A rod across a robot's forearm ties its two side plates together and carries two rollers that tension the wrist's belts. The middle of the forearm is the datum.
- Plates: inner faces 62 mm to either side, each with an upright slot 4.5 mm wide for an M4 screw.
- Rollers: acetal, 8.1 mm bore, 14 mm long, centred 36 mm to either side. They must spin freely with about 0.1 mm of play at each end, and come off for replacement.
- Each belt presses on its roller with up to 51 N.
- A cable tie holds the arm's wiring harness to the rod, 50 mm from the middle on one side.
- The whole rod is shifted along the slots to set the tension and then clamped.
- 300 a year, in a dry classroom.

The rod sets the plates' spacing, so it is 124 mm long and faced square at both ends. Each end is tapped M4, 11 mm deep. The screws clamp it anywhere along the slots.

The rollers need a stop on both sides. Toward the middle the rod is 11 mm thick, and its shoulders at 28.9 mm face the rollers. Outside them, grooves 7 mm across take snap-on clips at 43.1 mm. That leaves 14.2 mm for a 14 mm roller, and a roller comes off once its clip is pulled. For that the rod has to be out of the forearm: the harness's tie is cut and both end screws are taken out first.

The ends are 8 mm, the rollers' running size. The groove is the weakest place: 51 N × 18.9 mm on a 7 mm section gives about 29 MPa. Aluminium 6061 is ample for that and keeps the forearm light. The rod is turned from drawn bar.

The part in CadQuery (millimetres):

```python
"""Forearm tie rod."""

import cadquery as cq

FORE_IN = 62
END_PLAY = 0.1
BELT_W = 10  # at peak torque it pulls 109 N; its teeth in mesh bear 130, its cords 330
FORE_LANE = 36
ROD_D, ROD_MIDDLE_D, CLIP_GROOVE, CLIP_T = 8, 11, 7, 0.9  # DIN 6799, 7
ROLLER_RIM_T = 1.5
ROLLER_HALF = (BELT_W + 1) / 2 + ROLLER_RIM_T
EDGE = 0.3

# M4 end holes; a blind one is drilled three pitches deeper than its thread
TAP, PITCH, THREAD = 4, 0.7, 11

middle = (
    cq.Workplane("XY")
    .circle(ROD_MIDDLE_D / 2)
    .extrude(FORE_LANE - ROLLER_HALF - END_PLAY, both=True)
    .faces("|Z").edges().chamfer(EDGE)
)

# The groove for the clip on the outer side of a roller
clip_groove = (
    cq.Workplane("XY", origin=(0, 0, FORE_LANE + ROLLER_HALF + END_PLAY))
    .circle(ROD_D / 2 + 1)
    .circle(CLIP_GROOVE / 2)
    .extrude(CLIP_T + 0.1)
)

result = (
    cq.Workplane("XY")
    .circle(ROD_D / 2)
    .extrude(FORE_IN, both=True)
    .faces("|Z").edges().chamfer(EDGE)
    .union(middle)
    .cut(clip_groove)
    .cut(clip_groove.mirror("XY"))
    .faces(">Z").workplane(origin=(0, 0, FORE_IN))
    .cboreHole(TAP - PITCH, TAP, THREAD, THREAD + 3 * PITCH)
    .faces("<Z").workplane(origin=(0, 0, -FORE_IN))
    .cboreHole(TAP - PITCH, TAP, THREAD, THREAD + 3 * PITCH)
)
```
